A toy gyroscope's rotor is two plastic shells closed face to face. Each shell holds one flywheel weight, which supplies most of the inertia.

Dimensions are from the rotor's axis and the floor of the shell's room:
- The room is 46.4 mm across at the floor and 3.25 mm deep.
- Six crush ribs on its wall have their crests on a 45.7 mm circle. They alone centre and hold the weight.
- Six posts, 3.5 mm across, stand the full depth of the room at 14.7 mm radius, 60° apart. They must stop the weight from turning, but not steer it.
- Inertia at least 7×10⁻⁶ kg m²; mass at most 25 g.
- It runs at 5,900 rpm, so it must be well balanced.
- Indoor use, with some damp from hands.
- 100,000 a year.

Mass is limited and inertia is wanted, so the metal belongs at the rim. A steel ring 46 mm outside, 30 mm inside and 3 mm thick weighs about 22 g and has ½ × 0.022 × (0.023² + 0.015²) = 8×10⁻⁶ kg m². A 20 mm bore, with holes for the posts, would bring it to 30 g, over the limit.

At 46 mm the rim bites 0.15 mm into each crush rib. Six notches in the bore, of 1.95 mm radius, clear the posts by 0.2 mm, so they key the ring without pulling it off centre. The 3 mm strip leaves 0.25 mm of depth free, and its thickness tolerance moves nothing else.

I stamp it from DC01 strip. A compound die pierces the bore and blanks the rim in one stroke, so the two are true to each other, which is what balance depends on. The corners beside the notches are rounded to 1.5 mm to spare the punch. Tumbling takes off the burr, and zinc plating keeps off rust.

The model, in build123d:

```python
"""Weight ring."""

from math import hypot
from build123d import *

WEIGHT_D, WEIGHT_BORE, WEIGHT_T = 46, 30, 3
WEIGHT_RIM_PLAY = 0.2
KEYS = 6
KEY_AT = 14.7
KEY_R = 1.75


def weight_bore():
    """The weight's bore, with a notch for each of the shell's posts."""
    with BuildSketch() as bore:
        Circle(WEIGHT_BORE / 2)
        with PolarLocations(KEY_AT, KEYS):
            Circle(KEY_R + WEIGHT_RIM_PLAY)
        fillet([v for v in bore.vertices() if abs(hypot(v.X, v.Y) - WEIGHT_BORE / 2) < 0.01 and abs(v.Y) > 0.01], WEIGHT_T / 2)
    return bore.sketch


with BuildPart() as ring:
    with BuildSketch():
        Circle(WEIGHT_D / 2)
        add(weight_bore(), mode=Mode.SUBTRACT)
    extrude(amount=WEIGHT_T)

result = ring.part
```
